A shroud is needed for 1,000 spindle motors a year, to carry a 3 kg blower and lead its air into four corner ducts, whose outline is 260 mm across flats with 42 mm chamfers; it must slide off rearward with the blower, while the motor stands on a base 132 mm below its axis. Measured back from the ducts' end, the rear shield has pads 129.4 mm from the axis with M5 threads at 26 mm (two on the right as seen from the drive end, 22 mm each side of the middle, one on top, one on the left), a 26 mm square signal socket at 22 mm on the right, and feet in the lower corners up to 40 mm, from 72 to 125 mm off the middle, 12 mm thick, with M12 nuts on top 108 mm off the middle. The blower's plate is 258.8 mm across its tabs and has M5 nuts at 243 mm, in the middle of both sides and 11 mm each side of the top's middle, and the right wall also takes a 16 mm power plug at 73 mm and an M4 earth stud at 97 mm.

The shroud continues the ducts' outline, so it is an octagon, 262 mm across flats with 42 mm chamfers. That leaves 1 mm above the base. One sheet of 1.5 mm DC01, about 940 mm long, is cut flat by laser with every hole and bent round to a seam on top, where it can be reached.

The seam is 0.6 mm wide. Two holes beside it take a strap that joins the edges. These holes and those for the blower's plate are 6.6 mm for M5, so the seam can be drawn up until the sheet sits on the pads and the plate.

Notches open to the front edge let it slide past what stays on the motor: 42 mm long for the feet with their nuts, and 28 x 36 mm for the socket. It is 251.5 mm long and reaches past the plate's screws. Powder coating leaves the earth stud's seat bare.

As drawn, the notches let cooling air out: above each foot about 7 cm2 stays open beside the nut, against some 22 cm2 in a duct. Before the shroud is made, each notch must get a flap of 3 mm rubber, 32 x 45 mm, glued outside along its upper 11 mm, which hangs down to the foot and gives way to the nut. Two slits from its lower edge up to the notch's, 24 mm apart with the nut between them, let only the middle give way; in one piece the flap would be held off by the nut and leave about 1.5 cm2 open at each end. About 2 cm2 will still stay open, close round the nut. The flaps are to be folded up by hand while the shroud slides past the nuts. They are pieces of their own and still to be drawn; the program builds only the sheet.

The part in CadQuery (millimetres):

```python
"""Shroud. One sheet, bent round to a seam on top; its rear edge lies at z = 0, and z points to the drive end.

The ducts end at z = 252. SHROUD_REAR and the names in _X count along the motor from its front flange, where the ducts end at -388.
Side 0 is the right as seen from the drive end, 90 the top, 180 the left.
The rubber flaps over the foot notches are pieces of their own, still to be added.
"""

import math
import cadquery as cq

CLEARANCE = {3: 3.4, 4: 4.5, 5: 5.5, 6: 6.6, 10: 11}
SHEET_T = 1.5
CORNER = 42  # chamfer of ducts and shroud
SHROUD_SCREWS = [(0, -22), (0, 22), (90, 0), (180, 0)]  # side and place across it
SHROUD_REAR, SHROUD_L, SHROUD_HALF, SHROUD_BEND, SEAM = -640, 251.5, 131, 20, 0.6
SHROUD_SCREW_X, STRAP_X, PLATE_SCREW_X, SEAM_SCREW_Y = -414, -438, -631, 11
SEAM_HOLE = 6.6  # oversize: the seam is drawn up until the shroud sits on its pads and on the blower plate
NOTCH_L, NOTCH_FROM, NOTCH_PAST = 42, 69, 10  # for the rear feet, their nuts and a spanner
SIGNAL_NOTCH_W, SIGNAL_NOTCH_L = 28, 36  # the shroud slides off past the signal socket
INLET_X, INLET_HOLE = -461, 16.4  # the blower's plug
EARTH_STUD_X = -485
EARTH_STUD_D = 4


def tan(angle):
    return math.tan(math.radians(angle))


def octagon(half, corner):
    flat = half - corner
    return [(half, flat), (flat, half), (-flat, half), (-half, flat), (-half, -flat), (-flat, -half), (flat, -half), (half, -flat)]


def octagon_bar(half, corner, bend, length):
    return cq.Workplane("XY").polyline(octagon(half, corner)).close().extrude(length).edges("|Z").fillet(bend)


def sheet_ring(half, bend, length):
    """The sheet that is bent round the octagon; half and bend are its outer sizes."""
    inside = octagon_bar(half - SHEET_T, CORNER - SHEET_T * (1 - tan(22.5)), bend - SHEET_T, length)
    return octagon_bar(half, CORNER, bend, length).cut(inside)


PLATE_SCREWS = [(0, 0), (90, SEAM_SCREW_Y), (90, -SEAM_SCREW_Y), (180, 0)]
SHROUD_HOLES = [
    *[(angle, across, SHROUD_SCREW_X, CLEARANCE[5]) for angle, across in SHROUD_SCREWS],
    *[(90, way * SEAM_SCREW_Y, STRAP_X, SEAM_HOLE) for way in (1, -1)],
    *[(angle, across, PLATE_SCREW_X, SEAM_HOLE) for angle, across in PLATE_SCREWS],
    (0, 0, INLET_X, INLET_HOLE),
    (0, 0, EARTH_STUD_X, EARTH_STUD_D),
]

middle = SHROUD_HALF - CORNER / 2  # of a chamfer
past = NOTCH_PAST / math.sqrt(2)
notch = [(NOTCH_FROM, -140), (140, -140), (middle + past + 10, -middle + past - 10), (middle + past - 10, -middle + past + 10), (NOTCH_FROM, -middle)]

shroud = sheet_ring(SHROUD_HALF, SHROUD_BEND, SHROUD_L)
shroud = shroud.cut(cq.Workplane("XY").center(0, SHROUD_HALF).rect(SEAM, 10).extrude(SHROUD_L))
for way in (1, -1):  # the rear feet pass through
    foot = cq.Workplane("XY", origin=(0, 0, SHROUD_L - NOTCH_L)).polyline([(way * x, y) for x, y in notch]).close().extrude(NOTCH_L)
    shroud = shroud.cut(foot)
shroud = shroud.cut(
    cq.Workplane("XY", origin=(SHROUD_HALF, 0, SHROUD_L - SIGNAL_NOTCH_L)).rect(10, SIGNAL_NOTCH_W).extrude(SIGNAL_NOTCH_L)
)
for angle, across, x, d in SHROUD_HOLES:
    hole = cq.Workplane("YZ", origin=(SHROUD_HALF, across, x - SHROUD_REAR)).circle(d / 2).extrude(-2 * SHEET_T)
    shroud = shroud.cut(hole.rotate((0, 0, 0), (0, 0, 1), angle))

result = shroud
```
